- This beam carries a helicopter's flybar through the rotor hub and lets it tilt 15° each way.
- Datum: where the flybar's axis crosses the tilt axis.
- Hub: a window 17 mm wide and 22.2 mm high, with 3.2 mm corner radii, through 24 mm of metal. It should also be the tilt stop.
- Tilt pivots: a 5 mm sleeve bears on each side of the beam, 8 mm from the datum, held by an M3 screw.
- Flybar: 5 mm rod, which must twist freely in two 685 bearings (5 × 11 × 5). Arms on it begin 41.5 mm out, behind 1.5 mm shims.
- Links: an M3 ball 30 mm out on each half, on opposite sides, its seat 7 mm from the flybar's axis; about 8 N each.
- 1,350 rpm, outdoors.
- 200 a year.

Since the shims start 40 mm out, the beam is 80 mm long and has a bearing seat in each end. That puts the bearings as far apart as they can go and leaves 3.5 mm between each seat and the thread for a link ball.

A 14 mm square section gives 1.5 mm of wall round the 11 mm bearings. In the middle it widens to 16 mm, which seats the pivot sleeves and leaves 0.5 mm to each side of the hub's window. The window's rounded corners catch the beam's edges at about 15.5°, just past the working range.

The flybar runs through a 5.6 mm bore and touches only its bearings. The M3 threads open into that bore, so screw lengths have to stop short of the rod: 4.2 mm of wall is available at the balls and 5.2 mm at the pivots.

With a plain floor in each seat the flybar would drag: the floor would reach in to 5.6 mm diameter and rub on the bearing's inner ring, which is about 6.9 mm across. So each floor is relieved to 8.5 mm diameter, 0.5 mm deep, and only the outer ring rests on it; that still leaves 3 of the 3.5 mm to the ball's thread.

I mill it from 7075-T6 and bore both seats with the piece on end.

The part in CadQuery (millimetres):

```python
"""Seesaw. Along z; it teeters about y."""

import cadquery as cq

PRESS = 0.01  # seats of bearings that a shoulder and their mate locate both ways
SLEEVE_L = 7
HUB_Y = 15
SEESAW_L = 80
SEESAW_BALL = 30
SIDES = (1, -1)

SEESAW_Y = HUB_Y - SLEEVE_L

half = SEESAW_L / 2
corners = [(7, -half), (7, -9), (SEESAW_Y, -6), (SEESAW_Y, 6), (7, 9), (7, half)]
part = (
    cq.Workplane("YZ")
    .polyline(corners + [(-y, z) for y, z in reversed(corners)])
    .close()
    .extrude(7, both=True)
    .edges("|X")
    .edges(cq.selectors.BoxSelector((-10, -10, -10), (10, 10, 10)))
    .fillet(3)
)

part = part.faces(">Z").workplane(origin=(0, 0, 0)).hole(5.6)
part = part.cut(cq.Workplane("XZ").circle(3 / 2).extrude(SEESAW_Y, both=True))

for end in (">Z", "<Z"):
    part = part.faces(end).workplane(origin=(0, 0, 0)).hole(11 - PRESS, 5)  # 685 bearing
    part = part.faces(end).edges("%CIRCLE").chamfer(0.4)
    # relieves the seat's floor, clear of the inner ring
    part = part.faces(end).workplane(origin=(0, 0, 0)).hole(8.5, 5.5)

for side in SIDES:
    part = part.cut(
        cq.Workplane("XZ").center(0, side * SEESAW_BALL).circle(3 / 2).extrude(-side * 8)
    )

result = part
```
